- Ties the lower edge of a robot's plastic skirt to its chassis, so that kicks and trolleys don't push it into the wheels.
- 2,400 a year, four a robot; one shape should serve both sides, front and rear.
- Datum: underside of the 4 mm steel chassis plate, and the robot's centreline.
- The plate's edge is 225 mm out. At each of the four places the plate has two M4 threads for the part, 216 mm out and 16 mm apart fore and aft.
- The skirt's inner face is 237.2 mm out at 11 mm above the datum, and leans inward by 3° going up. A screw comes through it there from outside, square to the wall; the skirt is fitted last.
- Load: 200 N inward at that screw.
- Room: at most 10 mm below the plate.
- Damp floors.

The screw sits 7 mm above the plate and 12 mm outside its edge, so the part has to step out and up. An angle in 3 mm S235 does that with one bend: a foot under the plate, and an ear that rises past its edge. Zinc plating covers the damp.

The ear leans with the skirt's 3°, so it lies flat on the wall and the screw doesn't pull the plastic out of shape. It is tapped M4, which gives four turns in 3 mm. That matters because nobody can hold a nut behind a skirt that goes on last.

The foot has two holes 16 mm apart, so the bracket cannot turn. At 30 mm wide, a 200 N kick acting 12.5 mm above the foot's middle gives 2,500 / 45 = 56 MPa.

The shape is symmetrical fore and aft, so the same piece, turned round, fits all four places.

The part in CadQuery (millimetres):

```python
"""Skirt bracket. It hangs under the plate, and its ear leans with the skirt's wall.

x = 0 is the robot's centreline, and z = 0 the foot's underside, 3 below the plate's underside.
The skirt's heights and EAR_TOP count from the floor, which is CASTOR_H below the plate's underside."""

import math
import cadquery as cq

SIDES = (-1, 1)
CLEAR = {3: 3.4, 4: 4.5, 5: 5.5, 6: 6.6, 8: 9, 10: 10.5}  # clearance holes by thread


def tan(degrees):
    return math.tan(math.radians(degrees))


CASTOR_H = 87
SHELL_T = 2.5
SHELL_DRAFT = 3
SKIRT_W = 482
SKIRT_Z = 73
SKIRT_SCREW_Z = 98
EAR_W, EAR_T, EAR_X, EAR_TOP, EAR_SCREWS = 30, 3, 208, 107, [(216, j * 8) for j in SIDES]  # the brackets behind those screws


def skirt_side(z):
    """A place on the skirt's right wall, with its z pointing out."""
    return cq.Location((SKIRT_W / 2 - (z - SKIRT_Z) * tan(SHELL_DRAFT), 0, z), (0, 90 - SHELL_DRAFT, 0))


def ear_point(z, depth):
    """A point of the section at height z in the bracket's frame, at a depth square to the skirt's outside."""
    x = skirt_side(z + CASTOR_H - EAR_T).toTuple()[0][0]
    return x - depth / math.cos(math.radians(SHELL_DRAFT)), z


EAR_HOLE = cq.Location((0, 0, EAR_T - CASTOR_H)) * skirt_side(SKIRT_SCREW_Z) * cq.Location((0, 0, -SHELL_T))

t = EAR_T
top = EAR_TOP - CASTOR_H + t
rise = t / 2 * math.sin(math.radians(SHELL_DRAFT))  # the ear's end is square to its lean
outer = ear_point(0, SHELL_T)
inner = ear_point(t, SHELL_T + t)

bracket = (
    cq.Workplane("XZ")
    .polyline([
        (EAR_X, 0),
        outer,
        ear_point(top + rise, SHELL_T),
        ear_point(top - rise, SHELL_T + t),
        inner,
        (EAR_X, t),
    ])
    .close()
    .extrude(EAR_W / 2, both=True)
)

# the bend, to an inside radius of t
bracket = bracket.edges(cq.selectors.NearestToPointSelector((outer[0], 0, outer[1]))).fillet(2 * t)
bracket = bracket.edges(cq.selectors.NearestToPointSelector((inner[0], 0, inner[1]))).fillet(t)

# the edges that run through the sheet
bracket = (
    bracket.edges()
    .filter(lambda e: e.geomType() == "LINE" and abs(e.Length() - t) < 1e-3)
    .fillet(4)
)

foot_holes = cq.Workplane("XY").pushPoints(EAR_SCREWS).circle(CLEAR[4] / 2).extrude(2 * t, both=True)
ear_hole = cq.Workplane(cq.Plane(EAR_HOLE)).circle(4 / 2).extrude(2 * t, both=True)

result = bracket.cut(foot_holes).cut(ear_hole)
```
